This pin is the pivot of the lever that sets a mower's cutting height, and of one of the arms that carry the cutting head. All positions are along its axis, in mm from the mower's middle, plus to the left.

- Fixed bracket: two cheeks with outer faces at ±27.5, holes 6.1.
- Arm: two rails from 28 to 33 on each side, holes 6.2.
- Lever: from +34.1 to +49.5, bore 5.9; it turns with the pin.
- Tension spring: a hook of 0.8 wire at -39.

The height drive pushes the lever with up to 120 N at +47.8, and the head's pin answers at about +40.3. The pin turns by 13° each way, slowly. It goes in by hand from the left with the lever already on it, and must come out again with hand tools. Inside a closed housing, but damp. We build 4,000 mowers a year, with one pin each.

The two forces on the lever lie 7.5 mm apart, so they bend the pin with 120 × 7.5 = 900 N mm. At a groove root of 5 mm that gives 900 / 12.3 = 73 MPa, which stainless 303 carries easily. It also resists the damp and turns cleanly, so I part the pin off from 6 mm bar.

It runs from -44 to +52.5, 96.5 mm in all. Grooves 0.75 mm wide take size 5 E-clips: one at 33.2 on each side, just outside the arm's rails, and a third at +49.7, outside the lever. Clips need no thread, and they come off with a small screwdriver.

A wider groove of 1.2 mm, centred at -39, keeps the spring's hook from walking along the pin. Both ends have a 0.5 mm chamfer, so that the pin finds the holes of cheeks and rails by hand.

The model, in FreeCAD:

```python
"""Lever axle."""

import FreeCAD as App
import Part
from FreeCAD import Vector


def turned(points):
    """An (r, z) outline revolved about Z."""
    wire = Part.makePolygon([Vector(x, 0, z) for x, z in points + points[:1]])
    return Part.Face(wire).revolve(Vector(0, 0, 0), Vector(0, 0, 1), 360)


ARM_PIN_D = 6
RAIL_Y = (28, 33)
CLIP_Y, CLIP_GROOVE = RAIL_Y[1] + 0.2, (5, 0.75)  # groove for a DIN 6799 clip, size 5
HOOK_Y, HOOK_GROOVE = 39, 1.2
LEVER_Y = (46, 49.5)
PIN_GROOVES = [(CLIP_Y, CLIP_GROOVE[1]), (HOOK_Y - HOOK_GROOVE / 2, HOOK_GROOVE)]  # inner edge, width
PIN_ENDS = [(44, PIN_GROOVES), (35.5, PIN_GROOVES[:1])]  # from the middle; the first end takes the spring's hook, the second isn't used on this pin
AXLE_ENDS = [(52.5, [PIN_GROOVES[0], (LEVER_Y[1] + 0.2, CLIP_GROOVE[1])]), PIN_ENDS[0]]  # the lever's axle has a third clip, outside the lever
ends = AXLE_ENDS

r, root = ARM_PIN_D / 2, CLIP_GROOVE[0] / 2
upper, lower = ([(0, end), (r - 0.5, end), (r, end - 0.5), *(point for z, wide in grooves[::-1] for point in ((r, z + wide), (root, z + wide), (root, z), (r, z)))] for end, grooves in ends)

result = turned(upper + [(x, -z) for x, z in lower[::-1]])
Part.show(result)
```
